In a three-phase meter the neutral comes in at an upper screw terminal, goes out at a lower one and must also reach the circuit board; one conductor does all three, 40,000 a year, rated for 6 A. Measured in mm from its middle, with y up and z forward, the terminal screws are at y ±34.5, where cages with windows 3.7 wide and 5.9 high squeeze wires of 0.5 to 4 mm² against it with about 830 N. Its ends slide lengthwise into insulating carriers, through slots of 3.6 x 1.8 that end at y ±38.5. The board's back is at z 10.8, it is 1.6 thick, and its 2.6 solder hole is at x -4, y 24.5.

One stamping links both terminals and the board, so no separate lead has to be joined to the bar. It is copper strip, bent in a progressive die and then tinned for the clamps and the soldering.

The main bar is straight, 76.8 mm long, because its ends must slide into the carriers. At 3.2 x 1.5 mm it carries 6/4.8 = 1.25 A/mm². In the cage window it leaves 0.5 mm in all, and the thinnest wire, 0.8 mm across, cannot slip past it.

The board connection is a spur beside the bar, which keeps both ends free. A 3.2 mm wide bridge joins it at y = 15 to 18.2 mm, and a 1.5 mm gap separates it from the bar. It bends forward with an inside radius of one thickness, 1.5 mm. The spur is 1.8 x 1.5 mm, 2.3 mm across its corners, so it enters the 2.6 mm hole, and it stands 1.4 mm past the board for the solder.

The part in build123d (millimetres):

```python
"""Neutral bar. Links both neutral terminals; a spur beside it is bent forward (+z) to the main board"""

from build123d import *

BOARD_T = 1.6
TERMINAL_Y = 34.5
BAR_W, BAR_T, BAR_Z, BAR_OVER, BEND_R = 3.2, 1.5, 17, 3.9, 1.5
TAG_PIN = 1.8
TAIL = 3
SPUR_X, SPUR_ROOT, SPUR_Y = -4, 15, 24.5
MAIN_Z = 29.4
MAIN_BACK = MAIN_Z - BOARD_T


def make_current_bar():
    with BuildPart() as bar:
        Box(BAR_W, 2 * (TERMINAL_Y + BAR_OVER), BAR_T)
    return bar.part


with BuildPart() as bar:
    with BuildLine(Plane.YZ.offset(SPUR_X)):
        FilletPolyline((SPUR_ROOT, 0), (SPUR_Y, 0), (SPUR_Y, MAIN_BACK - BAR_Z + TAIL), radius=BEND_R + BAR_T / 2)
    with BuildSketch(Plane.XZ.offset(-SPUR_ROOT)), Locations((SPUR_X, 0)):
        Rectangle(TAG_PIN, BAR_T)
    sweep()
    with Locations((SPUR_X / 2, SPUR_ROOT + BAR_W / 2)):
        Box(-SPUR_X, BAR_W, BAR_T)
    add(make_current_bar())

result = bar.part
```
